- This is the right arm of a toy robot, an ornament that the owner turns by hand and that stays where it is left.
- Datum: the pivot axis and the arm's inner face.
- It turns on a fixed 4 mm sleeve that ends 2.2 mm out from the inner face.
- A screw head, 5.7 mm across and 1.65 high, sits on the sleeve's end and holds the arm in.
- A 9 mm nylon washer presses on the inner face with about 9 N. The friction is about 12 N mm.
- The torso lies 0.6 mm inside the inner face at the shoulder.
- Room: 65 mm from the pivot, 6 mm outward.
- It should look like a bent tin arm with an open claw, in white.
- Indoors, up to 40 °C. 50 a year.

The inner face has to be flat for the washer, and nothing else needs depth. So the arm is a flat PLA print, 3.8 mm thick, in white filament that needs no paint.

A 4.3 mm bore turns on the 4 mm sleeve. Round it the floor is 2.2 mm thick, level with the sleeve's end. The screw therefore clamps the sleeve while the spring holds the arm against the head. The head sinks into the recess and ends almost flush with the rim.

Weight asks little: about 3 g at 21 mm is 0.6 N mm, against 12 N mm of friction.

The tin look comes from steps in height: limbs at 3.4 mm, sunk panels at 2.6 mm, and rims about 1.5 mm wide round shoulder and claw. All steps face up from the bed, so they print without support. The claw is an oval with a 9 mm gap.

CAD program (FreeCAD, mm):

```python
"""Right arm."""

import math
import FreeCAD as App
import Part
from FreeCAD import Vector

SLEEVE_HOLE = 4.3
ARM_T = 3.8
ARM_FLOOR = 2.2
ARM_PANEL = 2.6
ARM_LEDGE = 3.4
ARM_RIM = 1.5
ARM_R, ARM_RING = 9.6, (5.1, 6.5)
ELBOW_IN, ELBOW_OUT = (0.5, -21.8), [(18.6, -16), (19.5, -19.8), (17.6, -23)]
WRIST = [(-4.4, -38.5), (6.8, -41)]
CLAW_AT, CLAW_TILT, CLAW_OVAL, CLAW_GAP, CLAW_THROAT, CLAW_TIP = (-0.5, -47.9), -21, (9.3, 11), 9, 3.2, 7.6

Z = Vector(0, 0, 1)


def polar(r, angle):
    return r * math.cos(math.radians(angle)), r * math.sin(math.radians(angle))


def bearing(a, b):
    return math.degrees(math.atan2(b[1] - a[1], b[0] - a[0]))


def polygon(*points):
    corners = [Vector(x, y, 0) for x, y in points]
    return Part.Face(Part.makePolygon(corners + corners[:1]))


def plate(face):
    return face.extrude(Z * ARM_T)


def raised(shape, z):
    return shape.translated(Z * z)


def claw_plate(edges):
    face = Part.Face(Part.Wire(edges))
    face.Placement = App.Placement(Vector(*CLAW_AT, 0), App.Rotation(Z, CLAW_TILT))
    return plate(face)


def claw_outline(grow=0.0):
    a, b, tip = CLAW_OVAL[0] + grow, CLAW_OVAL[1] + grow, CLAW_TIP + grow
    oval = Part.Ellipse(Vector(0, b, 0), Vector(-a, 0, 0), Vector(0, 0, 0))
    end = math.acos(-tip / b)
    x = a * math.sin(end)
    return claw_plate([
        oval.toShape(0, end),
        Part.LineSegment(Vector(-x, -tip, 0), Vector(x, -tip, 0)).toShape(),
        oval.toShape(2 * math.pi - end, 2 * math.pi),
    ])


def claw_gap(grow=0.0):
    r = CLAW_GAP / 2 - grow
    top, bottom = -CLAW_THROAT, -CLAW_THROAT - 10
    a, b, c, d = Vector(-r, top, 0), Vector(-r, bottom, 0), Vector(r, bottom, 0), Vector(r, top, 0)
    return claw_plate([
        Part.LineSegment(a, b).toShape(),
        Part.LineSegment(b, c).toShape(),
        Part.LineSegment(c, d).toShape(),
        Part.Arc(d, Vector(0, top + r, 0), a).toShape(),
    ])


def elbow_ribs(width):
    ribs = []
    for end in ELBOW_OUT[::2]:
        rib = Part.makeBox(60, width, ARM_T, Vector(-30, -width / 2, 0))
        rib.rotate(Vector(0, 0, 0), Z, bearing(ELBOW_IN, end))
        rib.translate(Vector(*ELBOW_IN, 0))
        ribs.append(rib)
    return ribs


def make_left_arm():
    rear, front = polar(ARM_R - 0.1, 26), polar(ARM_R - 0.1, 204)
    upper = polygon(front, ELBOW_IN, ELBOW_OUT[0], rear)
    lower = polygon(ELBOW_IN, WRIST[0], CLAW_AT, WRIST[1], ELBOW_OUT[2])
    inner = Vector(*ELBOW_IN, 0)
    start, middle, end = [Vector(x, y, 0) for x, y in ELBOW_OUT]
    elbow = Part.Face(Part.Wire([
        Part.LineSegment(start, inner).toShape(),
        Part.LineSegment(inner, end).toShape(),
        Part.Arc(end, middle, start).toShape(),
    ]))
    cuff, claw_ledge = claw_outline(), claw_outline(ARM_RIM)
    claw_pocket = claw_outline(-ARM_RIM).cut(claw_gap(-ARM_RIM))
    disc = Part.makeCylinder(ARM_R, ARM_T)

    arm = disc.fuse([plate(upper), plate(elbow), plate(lower), cuff]).removeSplitter()
    arm = arm.cut(claw_gap()).removeSplitter()

    # Upper arm and forearm lie lower than the rings and the elbow ribs, and each has a sunk panel
    span = Part.makeBox(6 * ARM_R, -CLAW_AT[1] - 4, ARM_T, Vector(-3 * ARM_R, CLAW_AT[1] + 2, 0))
    for limb in (upper, lower):
        ledge = plate(limb).common(span).cut([plate(elbow), disc, cuff] + elbow_ribs(ARM_RIM))
        arm = arm.cut(raised(ledge, ARM_LEDGE))
    arm = arm.removeSplitter()

    panel_keep = [Part.makeCylinder(ARM_R + ARM_RIM, ARM_T), claw_ledge] + elbow_ribs(3.4 * ARM_RIM)
    for limb in (upper, lower):
        panel = plate(limb.makeOffset2D(-ARM_RIM - 0.2, 2)).cut(panel_keep)
        arm = arm.cut(raised(panel, ARM_PANEL))
    arm = arm.removeSplitter()

    ring = Part.makeCylinder(ARM_R - ARM_RIM, ARM_T).cut(Part.makeCylinder(ARM_RING[1], ARM_T))
    pockets = [
        ring,
        Part.makeCylinder(ARM_RING[0], ARM_T),
        claw_pocket,
        plate(elbow.makeOffset2D(-0.9, 2)),
    ]
    for pocket in pockets:
        arm = arm.cut(raised(pocket, ARM_FLOOR))
    arm = arm.cut(Part.makeCylinder(SLEEVE_HOLE / 2, ARM_T + 2, Vector(0, 0, -1)))
    return arm.removeSplitter()


left = make_left_arm()

result = left.mirror(Vector(0, 0, 0), Vector(1, 0, 0))
Part.show(result)
```
